Above the door of a hand-pushed cart, the front needs closing between two corner posts whose inner edges are 266 mm either side of the centreline. The space runs from a ledge 761 mm above the floor to a top cap whose underside is at 883 mm and whose front edge is cut to this part's outline. A 32 mm push bar crosses in front, its axis 75 mm ahead of the front plane and 861 mm up. Gloved hands want 100 mm of free depth behind it, with some support for the cap at the centre. A frame rail's face lies 57 mm behind the front plane. The bar's load goes into the posts, so this part sees only knocks. One goes into each of 200 carts a year.

A flat front would leave only 75 − 16 = 59 mm behind the bar. I therefore fold two pockets into it, 55 mm deep, which gives 114 mm. With a 2 mm sheet the back of the pockets just meets the frame rail, so they can't be deeper.

Between them a 44 mm wide mullion stays in the front plane and holds up the cap's middle. The pocket sides slant 30 mm over their depth. Square sides would make the mullion a channel 55 mm deep and only 44 mm wide, awkward for a straight punch; the slant opens it to 104 mm.

It is one laser-cut S235 strip, 122 mm high, with six bends. The folds also stiffen it against knocks. Its ends come almost to the posts' returns and are welded there.

CAD program (OpenSCAD, mm):

```openscad
// Fascia. z = 0 is its lower edge, 761 above the floor; y = 0 is the cart's middle, so the front plane is at y = -525.

$fn = 96;

CART_L = 1050;
HEAD_Z = 885;
SHEET_T = 2;
DOORWAY = 266;
END = CART_L / 2;
POCKET_Z = 761;
POCKET_DEPTH = 55;
POCKET_SLANT = 30;
MULLION = 22;

function left(w) = [-w.y, w.x];

// Arc of radius r that rounds the corner p between the directions a and b.
function bend(p, a, b, r) =
    let (
        turn = atan2(cross(a, b), a * b),
        side = sign(turn),
        centre = p + side * r * (left(a) + left(b)) / (1 + a * b),
        start = atan2(a.y, a.x) - 90 * side,
        steps = ceil($fn * abs(turn) / 360)
    )
    [for (i = [0:steps])
        let (angle = start + turn * i / steps)
        centre + r * [cos(angle), sin(angle)]];

// Section of a sheet that lies to the left of the line, bent to an inside radius of its thickness.
module folded(line, t) {
    last = len(line) - 1;
    ways = [for (k = [0:last - 1]) (line[k + 1] - line[k]) / norm(line[k + 1] - line[k])];
    right_side = [
        line[0],
        for (k = [1:last - 1])
            let (a = ways[k - 1], b = ways[k])
            each bend(line[k], a, b, cross(a, b) > 0 ? 2 * t : t),
        line[last]
    ];
    left_side = [
        line[0] + t * left(ways[0]),
        for (k = [1:last - 1])
            let (a = ways[k - 1], b = ways[k])
            each bend(line[k] + (left(a) + left(b)) * t / (1 + a * b), a, b, cross(a, b) > 0 ? t : 2 * t),
        line[last] + t * left(ways[last - 1])
    ];
    polygon(concat(right_side, [for (k = [len(left_side) - 1:-1:0]) left_side[k]]));
}

// The right half of the pockets' wall, from the mullion to (x, y) at the post.
function pocket_line(x, y) =
    let (back = POCKET_DEPTH - END)
    [[MULLION, -END], [MULLION + POCKET_SLANT, back], [DOORWAY - POCKET_SLANT, back], [x, y]];

module fascia() {
    half = pocket_line(DOORWAY - 1.8, 4 - END);
    mirrored = [for (k = [len(half) - 1:-1:0]) [-half[k].x, half[k].y]];
    linear_extrude(height = HEAD_Z - SHEET_T - POCKET_Z)
        folded(concat(mirrored, half), SHEET_T);
}

fascia();
```
